Each cheek of a robot's wrist has a large round opening that needs an oil-tight cover. One design serves both sides; on one of them it also supports a shaft's end. Depths are measured inward from the cheek's outer face.

- Opening: 152 mm bore with a 2 mm lead-in at its mouth, in a round face of 182 mm.
- Fastening: six M4 threads on a 166 mm circle, starting at 30°.
- Shaft bearing: 42 mm outside and 12 mm wide, lying between depths of 2 and 14 mm. It must be free to shift by at least 0.5 mm endwise and carries about 500 N.
- Stand no more than 12 mm proud of the cheek.
- Outside: spatter, dust and IP67 cleaning.
- 800 a year.

The cover is round throughout, so it is turned from 6061-T6 bar and then drilled.

A 151.92 mm spigot enters the bore by 14 mm and centres the bearing. It carries a groove for a 2.5 mm O-ring. Between groove floor and bore there are 2 mm, which squeezes the ring by a fifth. The groove lies 8.5 mm deep, well past the lead-in.

The bearing pocket is 42 mm wide and 13 mm deep, 1 mm more than the bearing, so the shaft can lengthen without pushing on the cover. On the other side the pocket stays empty.

Outside, a 180 mm flange, 5 mm thick, takes the screws and stays within the cheek's face. Shallow steps rise from it to 10 mm at the centre. The body is otherwise solid and weighs about 1.1 kg.

The part in CadQuery (millimetres):

```python
"""Side cover. Z points outward along the bore's axis; the cheek's outer face lies at z = 110, so a depth of 14 is z = 96."""

import cadquery as cq

LEAD_IN = 0.5
SLIP = 0.04
CLEAR = {3: 3.4, 4: 4.5, 5: 5.5, 6: 6.6, 8: 9, 10: 11, 12: 13.5, 16: 17.5, 20: 22}
SIDE_COVER_T = 5
CHEEK_OUT = 110
CHEEK_BORE = 152
COVER_BEARING_Y = 96
COVER_GROOVE_Y = 101.5

spigot, rim = CHEEK_BORE - 2 * SLIP, CHEEK_OUT + SIDE_COVER_T

# The (r, z) outline, with the outer edges chamfered
outer = [
    (spigot / 2 - LEAD_IN, COVER_BEARING_Y),
    (spigot / 2, COVER_BEARING_Y + LEAD_IN),
    # the groove for a 2.5 mm O-ring that seals in the cheek's bore
    (spigot / 2, COVER_GROOVE_Y - 1.7 - LEAD_IN),
    (spigot / 2 - LEAD_IN, COVER_GROOVE_Y - 1.7),
    (CHEEK_BORE / 2 - 2, COVER_GROOVE_Y - 1.7),
    (CHEEK_BORE / 2 - 2, COVER_GROOVE_Y + 1.7),
    (spigot / 2 - LEAD_IN, COVER_GROOVE_Y + 1.7),
    (spigot / 2, COVER_GROOVE_Y + 1.7 + LEAD_IN),
    (spigot / 2, CHEEK_OUT),
    # the flange
    (90 - LEAD_IN, CHEEK_OUT),
    (90, CHEEK_OUT + LEAD_IN),
    (90, rim - LEAD_IN),
    (90 - LEAD_IN, rim),
    # the raised steps on the outside
    (75, rim),
    (75, rim + 2 - LEAD_IN),
    (75 - LEAD_IN, rim + 2),
    (52, rim + 2),
    (52, rim + 4 - LEAD_IN),
    (52 - LEAD_IN, rim + 4),
    (12, rim + 4),
    (12, rim + 5 - LEAD_IN),
    (12 - LEAD_IN, rim + 5),
    (0, rim + 5),
]
inner = [  # the cross shaft's bearing floats here
    (0, COVER_BEARING_Y + 13),
    (21, COVER_BEARING_Y + 13),
    (21, COVER_BEARING_Y + LEAD_IN),
    (21 + LEAD_IN, COVER_BEARING_Y),
]
cover = cq.Workplane("XZ").polyline(outer + inner).close().revolve(360, (0, 0), (0, 1))

# Clearance holes for the M4 screws
screw_holes = (
    cq.Workplane("XY", origin=(0, 0, rim))
    .polarArray(83, 30, 360, 6)
    .circle(CLEAR[4] / 2)
    .extrude(-(SIDE_COVER_T + 1))
)

result = cover.cut(screw_holes)
```
